This part closes the motor end of a joint drive in a walking robot, holds the motor, and carries the whole drive on its link, passing up to 72 N m; five are needed a year. Measured from the outer face of the gear's fixed ring (70 mm across, twelve M3 holes on 62 mm), the housing's 70 mm bore ends at 2 mm, a 6 × 13 × 5 mm ball bearing for the motor shaft lies from 1.2 to 6.2 mm, and motor and link both seat at 9.5 mm. The motor is 40 mm across, with a 15 × 1.5 mm pilot and six evenly spaced M3 threads on 22 mm, and must pass through the link's 54 mm bore; the link, up to 12 mm thick, offers on 63 mm two opposite 5 mm dowel holes and four M5 clearance holes, 60° to either side of each dowel, and the bearing takes roughly 120 N of thrust toward the motor.

Nearly every interface is a circle on one axis, so I turn the part from 7075 bar and then drill it from both sides. A 69.96 mm spigot enters the housing and presses on the gear ring. The 78 mm rim stays 0.5 mm off the housing, so the screws clamp the ring and not the rim.

The motor pilot and the bearing seat share the centre bore, with a shoulder behind the bearing for the thrust. Three M3 screws hold the motor from the gear side, their heads sunk 3 mm. On the link side a 53.96 mm ring, 2.5 mm high, centres the drive and leaves 0.4 mm on the diameter round the motor.

The M5 threads and dowels sit almost on the gear screws' circle. I therefore place the twelve screws 15° off the dowels, which leaves about 2.7 mm between a sunk head and an M5 thread. If the two dowels take all the torque, each sees 72 / 0.063 = 1.1 kN.

The model, in build123d:

```python
"""Motor flange. z points to the motor; z = 0 is the inner face of the gear's fixed ring, so the outer face, from which the brief measures, lies at z = 7.5."""

import math
from build123d import *

PLAY = 0.04  # comes off the diameter of every pilot
LEAD = 0.5  # lead-in of bores, seats and spigots
PITCHES = {3: 0.5, 4: 0.7, 5: 0.8, 6: 1, 8: 1.25, 10: 1.5, 16: 1}
CLEARANCE = {3: 3.4, 4: 4.5, 5: 5.5, 6: 6.6}
COUNTERBORE = {3: 6, 4: 7.6, 5: 9.5, 6: 11}
SUNK_HEAD = 2.24  # ISO 10642: head over thread diameter
SMALL_BEARINGS = {"684": (4, 9, 4), "MR126": (6, 12, 4), "686": (6, 13, 5), "688": (8, 16, 5)}
GEAR_20 = dict(od=70, width=7.5, pcd=62, count=12, screw=3, pitch_d=50.8, cup=21.3, boss=32, boss_t=4.3, bore=16, boss_pcd=24, boss_count=8, boss_screw=5, hub=20.9, hub_h=4.7, shaft=6, ratio=160, front="686", rear="686")
GENERATOR_INSET = 0.3
GENERATOR_SPACER = 1.5
MOTOR_40 = dict(d=40, length=70, pilot=15, pcd=22, screw=3, shaft=6, out=23, encoder=(30, 14))
PILOT_H = 1.5
DRIVE_D = 78
DRIVE_BORE = 56
DRIVE_MOTOR_Z = 17
DRIVE_RIM_Z = 9.5
MOUNT_PCD, MOUNT_PILOT, MOUNT_PIN = 63, (54, 2.5), (5, 12)  # the case is centred by a ring and clocked by two dowels
SPLINE_TURN = 15  # the circular spline's screws lie between those of the mount
MOTOR_GAP = 0.4  # round a motor's can, on the diameter
FLANGE_SEAT_Z = 13.8  # under the heads of the circular spline's screws
CUT = Mode.SUBTRACT
HANG = (Align.CENTER, Align.CENTER, Align.MAX)
WAYS = {"+x": (1, 0, 0), "-x": (-1, 0, 0), "+y": (0, 1, 0), "-y": (0, -1, 0), "+z": (0, 0, 1), "-z": (0, 0, -1)}
HERE = Location()


def polar(r, angle):
    return r * math.cos(math.radians(angle)), r * math.sin(math.radians(angle))


def circle_of(pcd, count, start=0):
    return [polar(pcd / 2, start + 360 * k / count) for k in range(count)]


def on(way, level, spots, at=HERE):
    """Places on the face at that level which looks that way. Spots are (y, z) on x faces, (x, z) on y faces and (x, y) on z faces."""
    points = [{"x": (level, u, v), "y": (u, level, v), "z": (u, v, level)}[way[1]] for u, v in spots]
    return [at * Plane(origin=point, z_dir=WAYS[way]).location for point in points]


def direction(frame, way):
    return (frame * Pos(WAYS.get(way, way))).position - frame.position


def turned(*profile, mode=Mode.ADD, at=HERE):
    """Revolves a profile of (diameter, z) about z; a third number chamfers that corner."""
    with BuildSketch() as sketch:
        Polygon(*[(d / 2, z) for d, z, *_ in profile], align=None)
        for d, z, *size in profile:
            if size:
                chamfer(sketch.vertices().sort_by_distance((d / 2, z))[0], size[0])
    revolve(at * Plane.XZ.location * sketch.sketch, axis=Axis(at.position, direction(at, "+z")), mode=mode)


def holes(places, d, depth, lead=0):
    with Locations(*places):
        Cylinder(d / 2, depth, align=HANG, mode=CUT)
        if lead:
            Cone(d / 2, d / 2 + lead, lead, align=HANG, mode=CUT)


def tapped(places, m, depth, through=False):
    """Threads at their major diameter; a blind one is drilled three pitches deeper."""
    holes(places, m, depth)
    if not through:
        holes(places, m - PITCHES[m], depth + 3 * PITCHES[m])


def screw_holes(places, m, depth, counterbore=0, countersink=False):
    holes(places, CLEARANCE[m], depth, lead=(SUNK_HEAD * m - CLEARANCE[m]) / 2 if countersink else 0)
    if counterbore:
        holes(places, COUNTERBORE[m], counterbore)


SPLINE_SCREWS = circle_of(GEAR_20["pcd"], GEAR_20["count"], SPLINE_TURN)
MOUNT_SCREWS, MOUNT_PINS = [polar(MOUNT_PCD / 2, angle) for angle in (60, 120, 240, 300)], circle_of(MOUNT_PCD, 2)


def front_bearing_z(gear):
    return gear["width"] - GENERATOR_INSET + GENERATOR_SPACER


def flange_bore(gear, motor, top):
    """(diameter, z) through a motor's flange, from the face at that level down: the motor's pilot, a shoulder, and the seat of the front bearing."""
    (_, d, width), ledge = SMALL_BEARINGS[gear["front"]], top - PILOT_H - 0.3
    shoulder = front_bearing_z(gear) + width
    return [(motor["pilot"], top, 0.3), (motor["pilot"], ledge), (d - 2, ledge), (d - 2, shoulder), (d, shoulder), (d, gear["width"] + 1, 0.3)]


gear = GEAR_20
motor = MOTOR_40
count = 3

low, top, step, (pilot, rise) = GEAR_20["width"], DRIVE_MOTOR_Z, DRIVE_RIM_Z + 0.5, MOUNT_PILOT
with BuildPart() as flange:
    turned((DRIVE_BORE, low + 1), (DRIVE_BORE, low), (GEAR_20["od"] - PLAY, low, 0.3), (GEAR_20["od"] - PLAY, step), (DRIVE_D, step), (DRIVE_D, top, LEAD),
           (pilot - PLAY, top), (pilot - PLAY, top + rise, LEAD), (motor["d"] + MOTOR_GAP, top + rise), (motor["d"] + MOTOR_GAP, top), *flange_bore(gear, motor, top))
    screw_holes(on("+z", top, SPLINE_SCREWS), 3, top - low, counterbore=top - FLANGE_SEAT_Z)
    screw_holes(on("-z", low + 1, circle_of(motor["pcd"], count)), motor["screw"], top - low - 1, counterbore=motor["screw"])
    tapped(on("+z", top, MOUNT_SCREWS), 5, top - low, through=True)
    holes(on("+z", top, MOUNT_PINS), MOUNT_PIN[0], MOUNT_PIN[1] / 2 + 0.5, 0.3)

result = flange.part
```
